The moving table of a linear actuator takes the customer's tool on its face, rides on a size 15 rail and is pushed by a bracket, with 212.7 N at the tool's centre in service and crashes averaging 1.9 kN; 2,000 a year, in dry rooms. Measured from the rail's centre line and the table's front end, the rail is 15 mm wide and 196 mm long, with four M4 screws 60 mm apart centred at 100 mm; the tool has four M5 on a 40 mm square, centred at 35 mm and 2.5 mm toward the drive, and two 4 mm dowels 40 mm apart across it. The bracket has three M5 21 mm apart and two 5 mm dowels midway between them, centred at 153 mm and 25 mm toward the drive, where a fixed tube begins at 33 mm; a fixed leg lies 23.5 mm beneath the rail's seat, and the top of the fixed guide block 4.5 mm beneath it. Each end carries a plate on two M3 screws 44 mm apart, centred 2.5 mm toward the drive and 4.75 mm above the rail's seat.

A long flat part with a shoulder and a dust lip is a natural extrusion, here in 6063-T6, with the tool face and the rail's seat milled afterwards. It is 200 mm long, to cover the rail, and 59 mm wide, which leaves 1 mm to the fixed tube.

The plate is 9.5 mm thick. That gives the tool's M5 screws nearly two diameters of thread, and still leaves a floor under the tool's dowel holes, 6 mm deep. The bracket's screws go in from the tool side, with their heads sunk 5.5 mm so that a tool can lie over them.

A shoulder 1.5 mm high aligns the rail. The bracket's dowel holes are cut in the same set-up, so the bracket sits square to the rail. One of them is oblong along the travel, so small errors in pitch do not jam the dowels.

On the outer edge a 2.5 mm skirt reaches down to 1.6 mm from the leg and keeps dirt off the guide.

The model, in OpenSCAD:

```openscad
// Table. Z runs back from its front end, Y toward the drive and X out of the tool face; the rail's centre line is at Y = -59.5 and its seat at X = 6.5.

$fn = 96;
eps = 0.01;

STROKE = 100;
OVERTRAVEL = 2;
PLATE_THREAD = 3;
PLATE_THREAD_PITCH = 0.5;
ARM_CLEAR = 5.5;
ARM_CBORE = [9.5, 5.5];  // across, deep
REAM_STOCK = 0.2;  // by which a reamed hole's drill is smaller
REAM_RUN_ON = 0.6;  // by which it goes deeper
SLIP = 0.02;  // play of the bracket's dowels, added to their holes
FRAME_L = 200;
FRAME_W = 55;
FRAME_H = 115;
CORE = 53;
AXIS_H = FRAME_H - FRAME_W / 2;
CORNER_R = 1;
LOBE_R = 2;
GUIDE_Y = 28 - AXIS_H;
GUIDE_H = 24;
RAIL_W = 15;
RAIL_PITCH = 60;
RAIL_SCREWS = 4;
RAIL_SCREW_D = 4;
BLOCK_SEAT_X = -17.5;
SHOULDER_W = 3;
SHOULDER_H = 1.5;
RAIL_SEAT_X = BLOCK_SEAT_X + GUIDE_H;
TABLE_L = FRAME_L;
TABLE_W = 59;
TABLE_T = 9.5;
TABLE_GAP = 1;
TABLE_RELIEF = 4;
SKIRT_T = 2.5;
SKIRT_GAP = 0.6;
TOOL_AT = 35;
TOOL_PITCH = 40;
TOOL_THREAD = 5;  // the tool's screws may enter 13
TOOL_DOWEL_D = 4;  // blind, for ISO 2338 dowels
TOOL_DOWEL_L = 6;
DOWEL_D = 5;
OBLONG_L = 6.5;
PLATE_PITCH = 44;
PLATE_TAP_L = 6.5;
PLATE_SCREW_X = RAIL_SEAT_X + TABLE_T / 2;
TABLE_TOP_X = RAIL_SEAT_X + TABLE_T;
TABLE_Y1 = -CORE / 2 - TABLE_GAP;
TABLE_Y0 = TABLE_Y1 - TABLE_W;
TABLE_Y = TABLE_Y0 + TABLE_W / 2;
SKIRT_X = BLOCK_SEAT_X + SHOULDER_H + SKIRT_GAP;
FLANGE_T = 8;
SADDLE_L = 7;
ARM_END_Y = -41;
ARM_L = 54;
ARM_SCREW_Y = -34.5;
ARM_PITCH = 21;
DAMPER_T = 12;
FRONT_COVER_L = 11;
FLANGE_AT = FRONT_COVER_L + DAMPER_T + STROKE + OVERTRAVEL;
BRACKET_AT = FLANGE_AT + FLANGE_T;
ARM_AT = BRACKET_AT - SADDLE_L + ARM_L / 2;

// Places on the tool face, as [y, z]
RAIL_HOLES = [for (i = [0 : RAIL_SCREWS - 1]) [GUIDE_Y, TABLE_L / 2 + (i - (RAIL_SCREWS - 1) / 2) * RAIL_PITCH]];
ARM_HOLES = [for (k = [-1, 0, 1]) [ARM_SCREW_Y, ARM_AT + k * ARM_PITCH]];
ARM_DOWELS = [for (side = [-1, 1]) [ARM_SCREW_Y, ARM_AT + side * ARM_PITCH / 2]];
TOOL_HOLES = [for (a = [-1, 1], b = [-1, 1]) [TABLE_Y + a * TOOL_PITCH / 2, TOOL_AT + b * TOOL_PITCH / 2]];
TOOL_DOWELS = [for (side = [-1, 1]) [TABLE_Y + side * TOOL_PITCH / 2, TOOL_AT]];
// Places on the end faces, as [x, y]
PLATE_HOLES = [for (side = [-1, 1]) [PLATE_SCREW_X, TABLE_Y + side * PLATE_PITCH / 2]];

// Puts children on the tool face, with Z pointing out of it.
module on_top(places) {
    for (p = places)
        translate([TABLE_TOP_X, p[0], p[1]])
            rotate([0, 90, 0])
                children();
}

// Puts children on both end faces, with Z pointing out of them.
module on_ends(places) {
    for (p = places) {
        translate([p[0], p[1], 0]) rotate([180, 0, 0]) children();
        translate([p[0], p[1], TABLE_L]) children();
    }
}

// Tapped or reamed to d over length, with the drill's run-on and point.
module blind_hole(d, length, core, depth) {
    rotate_extrude()
        polygon([
            [0, eps], [d / 2, eps], [d / 2, -length], [core / 2, -length],
            [core / 2, -depth], [0, -depth - core / 2 / tan(59)]
        ]);
}

module tapped_hole(size, pitch, thread_l) {
    blind_hole(size, thread_l, size - pitch, thread_l + 2 * pitch);
}

module hole(d, depth) {
    translate([0, 0, -depth - eps])
        cylinder(d = d, h = depth + 2 * eps);
}

module counterbored_hole(clear, cbore, depth) {
    hole(clear, depth);
    translate([0, 0, -cbore[1]])
        cylinder(d = cbore[0], h = cbore[1] + eps);
}

module oblong_hole(length, d, depth) {
    hull()
        for (side = [-1, 1])
            translate([side * (length - d) / 2, 0, 0])
                hole(d, depth);
}

// A rectangle by its edges.
module strip(x0, x1, y0, y1) {
    translate([x0, y0])
        square([x1 - x0, y1 - y0]);
}

module skirt_section() {
    inner_y = TABLE_Y0 + SKIRT_T;
    hull() {
        for (y = [TABLE_Y0 + CORNER_R, inner_y - CORNER_R])
            translate([SKIRT_X + CORNER_R, y])
                circle(CORNER_R);
        strip(RAIL_SEAT_X - CORNER_R, RAIL_SEAT_X + eps, TABLE_Y0, inner_y);
    }
    // Fillet between the skirt and the table
    difference() {
        strip(RAIL_SEAT_X - CORNER_R, RAIL_SEAT_X + eps, inner_y - eps, inner_y + CORNER_R);
        translate([RAIL_SEAT_X - CORNER_R, inner_y + CORNER_R])
            circle(CORNER_R);
    }
}

// The extrusion.
module table_section() {
    rail_y0 = GUIDE_Y - RAIL_W / 2;
    rail_y1 = GUIDE_Y + RAIL_W / 2;
    difference() {
        union() {
            polygon([
                [RAIL_SEAT_X, TABLE_Y0],
                [TABLE_TOP_X - CORNER_R, TABLE_Y0],
                [TABLE_TOP_X, TABLE_Y0 + CORNER_R],
                [TABLE_TOP_X, TABLE_Y1 - CORNER_R],
                [TABLE_TOP_X - CORNER_R, TABLE_Y1],
                [RAIL_SEAT_X, TABLE_Y1]
            ]);
            skirt_section();
            strip(RAIL_SEAT_X - SHOULDER_H, RAIL_SEAT_X + eps, rail_y0 - SHOULDER_W, rail_y0);
        }
        offset(r = LOBE_R) offset(delta = -LOBE_R)
            strip(RAIL_SEAT_X - TABLE_RELIEF, RAIL_SEAT_X + TABLE_RELIEF, rail_y1, ARM_END_Y);
    }
}

difference() {
    linear_extrude(TABLE_L) table_section();
    on_top(TOOL_HOLES) hole(TOOL_THREAD, TABLE_T);
    on_top(TOOL_DOWELS)
        blind_hole(TOOL_DOWEL_D, TOOL_DOWEL_L, TOOL_DOWEL_D - REAM_STOCK, TOOL_DOWEL_L + REAM_RUN_ON);
    on_top(RAIL_HOLES) hole(RAIL_SCREW_D, TABLE_T);
    on_top(ARM_HOLES) counterbored_hole(ARM_CLEAR, ARM_CBORE, TABLE_T);
    // The bracket's three screws hold the drive's peak thrust, 635 N, and its moment by friction; two dowels, one in an oblong hole, square it to the rail and take a crash
    on_top([ARM_DOWELS[0]]) hole(DOWEL_D + SLIP, TABLE_T);
    on_top([ARM_DOWELS[1]]) oblong_hole(OBLONG_L, DOWEL_D + SLIP, TABLE_T);
    on_ends(PLATE_HOLES) tapped_hole(PLATE_THREAD, PLATE_THREAD_PITCH, PLATE_TAP_L);
}
```
